One of two end supports of a desktop pen plotter; 2,000 are needed a year. Sizes are from the middle of its bottom edge, under which two pads 3 mm high are glued at ±44. A 40 x 20 mm beam butts on its inner face, flush with the bottom, with M5 threads at (±10, 10) and 2.5 mm pins, 5 mm proud, at (±17.7, 17.7). Two 7.99 mm guide rods end in it at (±36, 33) and must not shift. A motor plate sits on top at height 50, on two M4 screws at ±28. From it a 13 mm belt pulley hangs on the centre line down to 36, and its shaft to 32; the belt leaves inward. A motor lead with a plug of 11 x 6 mm passes into the hollow beam. Outside, M3 screws hold a controller at (±46.5, 10) and (46.5, 40), and a cable strip at (-46, 19) and (-39, 19).

The rods set the process: two bores must be round, parallel and in true position, so I mill the foot from 12 mm 6061 bar and ream them to 8 H7. An M4 set screw from the top locks each rod. The outline is 100 x 50 mm, which leaves 2 mm outside the controller's threads.

A notch 20 mm wide and 20.5 mm deep takes the pulley, with 3.5 mm on each side and 2.5 mm under the shaft's end. The belt leaves through it. A groove in its floor keeps the motor lead below the shaft, and a 7 x 16 mm upright slot lets the plug through into the beam.

The beam's M5 heads sink 5.5 mm, so they lie below the outer face. The pins slip into 2.53 mm reamed holes: 0.03 mm of play lets the foot go on by hand and still sets its angle. The M3 holes at (46.5, 30) and (-46.5, 40) are spare.

CAD program (CadQuery, mm):

```python
"""Foot. Its bottom edge is y = 0, its outer face z = FOOT_T. FOOT_TOP and the sizes named _Z are heights above the table, which lies PAD_H below that edge."""

import math
import cadquery as cq

CLEAR = {2: 2.2, 3: 3.4, 4: 4.5, 5: 5.5}
PITCH = {2: 0.4, 3: 0.5, 4: 0.7, 5: 0.8}
RUN_OUT = 3  # pitches that a blind hole is drilled deeper than its thread
EDGE = 0.4
PAD_H = 3
BEAM_W = 40
BEAM_H = 20
CORE_Y = 10
DOWEL_L = 10
DOWEL_IN = 2.3
DOWEL_SLIP = 2.53  # they are tight in the beam, and slip into these reamed holes of the feet
DOWEL_Y, DOWEL_UP, DOWEL_HOLE = BEAM_W / 2 - DOWEL_IN, BEAM_H / 2 - DOWEL_IN, DOWEL_L / 2 + 1
FOOT_W, FOOT_H, FOOT_T = 100, 50, 12
FOOT_TOP = PAD_H + FOOT_H
NOTCH_W, NOTCH_DEEP, NOTCH_R = 20, 20.5, 3.5  # room for the pulley
BEAM_SINK_D, BEAM_SINK = 10, 5.5
CABLE_W, CABLE_SLOT = 7, 16  # the right motor's plug passes upright through this slot and the beam
CABLE_GROOVE, CABLE_LIP_R = 6, 1  # its lead lies in this groove, clear of shaft and pulley
MOUNT_Y, MOUNT_Z, SPARE_Z = 46.5, (13, 43), 33  # M3 holes for the controller
ROD_SEAT = 8
X_ROD_Y = 36
X_ROD_Z = 36
PLATE_SCREW_Y = 28
PLATE_TAP = 10
BACKING_SCREWS = 7
ANCHOR_Y, ANCHOR_Z, ANCHOR_TAP = 42.5, 22, 7  # the long strip's root, on the outside of the left foot
SIDES = (-1, 1)


def blind_thread(work, points, d, depth):
    """Cuts tapped holes, and the drilled holes under them."""
    return (
        work.pushPoints(points)
        .hole(d, depth)
        .pushPoints(points)
        .hole(d - PITCH[d], depth + RUN_OUT * PITCH[d])
    )


BACKING_HOLES = [s * BACKING_SCREWS / 2 for s in SIDES]

FOOT_RODS = [(s * X_ROD_Y, X_ROD_Z - PAD_H) for s in SIDES]
FOOT_BEAM = [(s * CORE_Y, BEAM_H / 2) for s in SIDES]
FOOT_DOWELS = [(s * DOWEL_Y, BEAM_H / 2 + DOWEL_UP) for s in SIDES]
FOOT_ANCHOR = [(u - ANCHOR_Y, ANCHOR_Z - PAD_H) for u in BACKING_HOLES]
FOOT_MOUNTS = [(s * MOUNT_Y, z - PAD_H) for z in MOUNT_Z for s in SIDES] + [(MOUNT_Y, SPARE_Z - PAD_H)]

OUTER = cq.Workplane("XY", origin=(0, 0, FOOT_T))
INNER = cq.Workplane(cq.Plane((0, 0, 0), (-1, 0, 0), (0, 0, -1)))  # x runs backwards, y is up
TOP = cq.Workplane(cq.Plane((0, FOOT_H, FOOT_T / 2), (1, 0, 0), (0, 1, 0)))

notch = (
    cq.Workplane("XY", origin=(0, FOOT_H, 0))
    .rect(NOTCH_W, 2 * NOTCH_DEEP)
    .extrude(FOOT_T)
    .edges("|Z")
    .fillet(NOTCH_R)
)

foot = (
    cq.Workplane("XY")
    .center(0, FOOT_H / 2)
    .rect(FOOT_W, FOOT_H)
    .extrude(FOOT_T)
    .cut(notch)
    .copyWorkplane(cq.Workplane("XY"))
    .pushPoints([(0, BEAM_H / 2)])
    .slot2D(CABLE_SLOT, CABLE_W, 90)
    .cutThruAll()
    .pushPoints([(0, FOOT_H - NOTCH_DEEP)])
    .slot2D(2 * CABLE_GROOVE, CABLE_W, 90)
    .cutThruAll()
)
foot = (
    foot.edges("|Z")
    .filter(lambda e: math.dist((abs(e.Center().x), e.Center().y), (CABLE_W / 2, FOOT_H - NOTCH_DEEP)) < 0.01)
    .fillet(CABLE_LIP_R)
)
foot = foot.faces("<Z or >Z").edges().chamfer(EDGE)

foot = (
    foot.copyWorkplane(INNER)
    .pushPoints(FOOT_RODS)
    .cskHole(ROD_SEAT, ROD_SEAT + 2 * EDGE, 90)
    .pushPoints(FOOT_DOWELS)
    .cskHole(DOWEL_SLIP, DOWEL_SLIP + 2 * EDGE, 90, DOWEL_HOLE)
)
foot = (
    foot.copyWorkplane(OUTER)
    .pushPoints(FOOT_RODS)
    .cskHole(ROD_SEAT, ROD_SEAT + 2 * EDGE, 90)
    .pushPoints(FOOT_BEAM)
    .cboreHole(CLEAR[5], BEAM_SINK_D, BEAM_SINK)
    .pushPoints(FOOT_MOUNTS)
    .hole(3)
)
foot = blind_thread(foot, FOOT_ANCHOR, 3, ANCHOR_TAP)

foot = (
    foot.copyWorkplane(TOP)
    .pushPoints([(s * X_ROD_Y, 0) for s in SIDES])
    .hole(4, FOOT_TOP - X_ROD_Z)
)
foot = blind_thread(foot, [(s * PLATE_SCREW_Y, 0) for s in SIDES], 4, PLATE_TAP)

result = foot
```
